- Closes the right end of a robot's elbow bearing, where a shaft passes out through the arm, and carries the shaft's seal.
- Datum: the arm's outer face, z = 0, outward positive.
- Arm: 100 mm counterbore, 18 mm deep, in a faced pad 114 mm across.
- Inside it: a lock nut, 80 mm across, whose end stands at z = −7 and turns against the arm.
- Shaft: 60 mm up to z = −6, 50 mm from there outward; seal 50 × 68 × 8.
- Outside: another link turns on the shaft from z = 9 on.
- No load but the seal's friction. Dust, and water from a hose.
- 300 a year.

Only 9 mm separates arm and neighbouring link, so most of this ring goes inside the arm. A spigot 12 mm deep presses into the 100 mm counterbore with 0.06 mm of interference, which needs no screws. A 112 mm flange, 5.5 mm thick, stops it on the face and leaves 3.5 mm to the moving link.

The spigot is hollowed to 88 mm, 4 mm clear of the lock nut all round. Beyond the nut the bore steps down to 68 mm for the seal, which goes in from the inner side against a ledge. The ledge's 56 mm hole clears the shaft by 3 mm.

I turn it from aluminium bar, with spigot and seal seat in one chucking, so that the seal runs true to the arm's bore. Paint covers the flange; the fits are masked.

CAD program (CadQuery, mm):

```python
"""Seal ring."""

import cadquery as cq

PRESS = 0.06
WRIST_BEARING_D = 68
HUB_SEAL_D = WRIST_BEARING_D
ELBOW_NUT_D = 80
ELBOW_MOUTH = ELBOW_NUT_D + 20
SEAL_RING_SEAT = 3

# steps are (d, z of their end)
start = -12
(spigot_d, shoulder), (flange_d, top) = (ELBOW_MOUTH + PRESS, 0), (112, 5.5)
(relief_d, relief_end), (seal_d, seat), (bore_d, _) = (88, -5.5), (HUB_SEAL_D, SEAL_RING_SEAT), (56, 5.5)
chamfer = 1

# The (radius, z) lines of the stepped shaft and bore, with their outer corners chamfered
outside = [
    (spigot_d / 2 - chamfer, start),
    (spigot_d / 2, start + chamfer),
    (spigot_d / 2, shoulder),
    (flange_d / 2 - chamfer, shoulder),
    (flange_d / 2, shoulder + chamfer),
    (flange_d / 2, top - chamfer),
    (flange_d / 2 - chamfer, top),
]
inside = [
    (relief_d / 2 + chamfer, start),
    (relief_d / 2, start + chamfer),
    (relief_d / 2, relief_end),
    (seal_d / 2 + chamfer, relief_end),
    (seal_d / 2, relief_end + chamfer),
    (seal_d / 2, seat),
    (bore_d / 2 + chamfer, seat),
    (bore_d / 2, seat + chamfer),
    (bore_d / 2, top - chamfer),
    (bore_d / 2 + chamfer, top),
]

result = (
    cq.Workplane("XZ")
    .polyline(outside + inside[::-1])
    .close()
    .revolve(360, (0, 0, 0), (0, 1, 0))
)
```
